Four posts hold the base plate of a delivery robot 127 mm below the deck that carries everything else. The plate is 5 mm steel and the deck 4 mm steel, each with a 9 mm hole on the post's axis, and nothing else stands within 20 mm of that axis. The plate and what hangs on it weigh about 80 N, but when the loaded robot is lifted by its plate, two posts may share its 740 N; the space is damp from mopping, and 800 posts are needed a year.

At 370 N the load is small; what sizes this post is the clamping force of its screws. The 9 mm holes suit M8, which pulls with some 15 kN when tightened to 25 N m. A 16 mm bar with 0.5 mm chamfers bears on a ring from 9 to 15 mm, 113 mm2, so it presses on the plates with about 135 MPa. A 12 mm bar would leave 31 mm2 and nearly 500 MPa, which could crush them.

The post is free-cutting bright bar, so only its ends need work: faced to 127 mm, chamfered, and tapped M8 to 20 mm deep. That takes a 20 mm screw through the plate or a 16 mm one through the deck without bottoming. Both ends are alike, so it can't be fitted upside down. Zinc plating deals with the damp.

The model, in FreeCAD:

```python
"""Lower pillar."""

import FreeCAD as App
import Part
from FreeCAD import Vector

Z = Vector(0, 0, 1)
LEAD_IN = 0.5
PAN_Z = 30
PAN_T = 5
PAN_TOP = PAN_Z + PAN_T
DECK_Z = 162
PILLAR_D = 16
PILLAR_THREAD = 20

across = PILLAR_D
thread = 8
length = DECK_Z - PAN_TOP

post = Part.makeCylinder(across / 2, length)
post = post.makeChamfer(LEAD_IN, [e for e in post.Edges if isinstance(e.Curve, Part.Circle)])
for point, way in ((Vector(0, 0, 0), Z), (Vector(0, 0, length), -Z)):
    post = post.cut(Part.makeCylinder(thread / 2, PILLAR_THREAD, point, way))

result = post
Part.show(result)
```
